- Connects an actuator's rod to the lever that sets a turbocharger's vanes.
- Datum: the point on the rod's line beside the lever's pin at the start of travel. The pin is 5 mm thick, with 4 mm between its collar and its clip.
- The rod has an M5 thread that runs from 18 to 43 mm from the pin.
- The lever is 21 mm long and swings 16.6° either side of square, so the pin strays 0.9 mm across the rod's line, half of it to each side.
- The effective length must be adjustable by about 3 mm each way on a flow bench, with the lever already connected, and then stay locked.
- Pull or push: up to 190 N.
- Hot air and road splash; 100,000 a year.

Adjusting with the lever connected rules out screwing the part along the rod, because it can't turn. Instead it has a plain 5.3 mm bore in a boss 6 mm long, and a nut on each side clamps it anywhere on the thread.

The inner nut and the rod's tip need room on the rod's line, between boss and eye. The arm therefore steps aside and runs 6.5 to 12 mm off that line, which leaves 1.9 mm beside the corners of an 8 mm nut. The offset bends it: 190 N at 9.25 mm gives about 110 MPa in the 5.5 x 3.5 mm section, which cast steel carries well.

The eye is 3.5 mm thick, so it has 0.5 mm of play under the clip. Its hole is a slot, 5.2 by 6.4 mm, and the pin can follow its arc without bending the rod.

Investment casting gives the offset arm and round boss in one piece. Zinc plating keeps off rust.

The part in FreeCAD (millimetres):

```python
"""Rod end. Two nuts clamp its boss anywhere along the rod's thread. The slot lets the lever's pin follow its arc"""

import FreeCAD as App
import Part
from FreeCAD import Vector

ROD_D = 5
EYE_T = 3.5
PIN_D = 5
ROD_BOSS = (26, 32)
ROD_ARM = (6.5, 12)

bored = True

(near, far), (inner, outer) = ROD_BOSS, ROD_ARM

outline = [(3, -4.5), (13, inner), (near, inner), (near, 0), (far, 0), (far, outer), (9, outer), (0, 5)]
points = [Vector(x, y, -EYE_T / 2) for x, y in outline]
arm = Part.Face(Part.makePolygon(points + points[:1])).extrude(Vector(0, 0, EYE_T))
for x, y, radius in [(13, inner, 4), (near, inner, 1.4), (far, outer, 4), (9, outer, 8)]:
    corner = min(arm.Edges, key=lambda e: e.CenterOfMass.distanceToPoint(Vector(x, y, 0)))
    arm = arm.makeFillet(radius, [corner])

slot_w = PIN_D + 0.2
r, h = slot_w / 2, 1.2 / 2
slot_wire = Part.Wire([
    Part.LineSegment(Vector(r, -h, 0), Vector(r, h, 0)).toShape(),
    Part.Arc(Vector(r, h, 0), Vector(0, h + r, 0), Vector(-r, h, 0)).toShape(),
    Part.LineSegment(Vector(-r, h, 0), Vector(-r, -h, 0)).toShape(),
    Part.Arc(Vector(-r, -h, 0), Vector(0, -h - r, 0), Vector(r, -h, 0)).toShape(),
])
slot = Part.Face(slot_wire).extrude(Vector(0, 0, 2 * EYE_T))
slot.translate(Vector(0, 0, -EYE_T))

# Turns z to x, x to y and y to z
along_rod = App.Placement(Vector(near, 0, 0), App.Rotation(Vector(1, 1, 1), 120))
boss = Part.makeCylinder(10 / 2, far - near)
boss.Placement = along_rod

eye = Part.makeCylinder(5.8, EYE_T, Vector(0, 0, -EYE_T / 2))
part = eye.fuse(arm).cut(slot).fuse(boss)
if bored:
    bore = Part.makeCylinder((ROD_D + 0.3) / 2, far - near)
    bore.Placement = along_rod
    part = part.cut(bore)

result = part.removeSplitter()
Part.show(result)
```
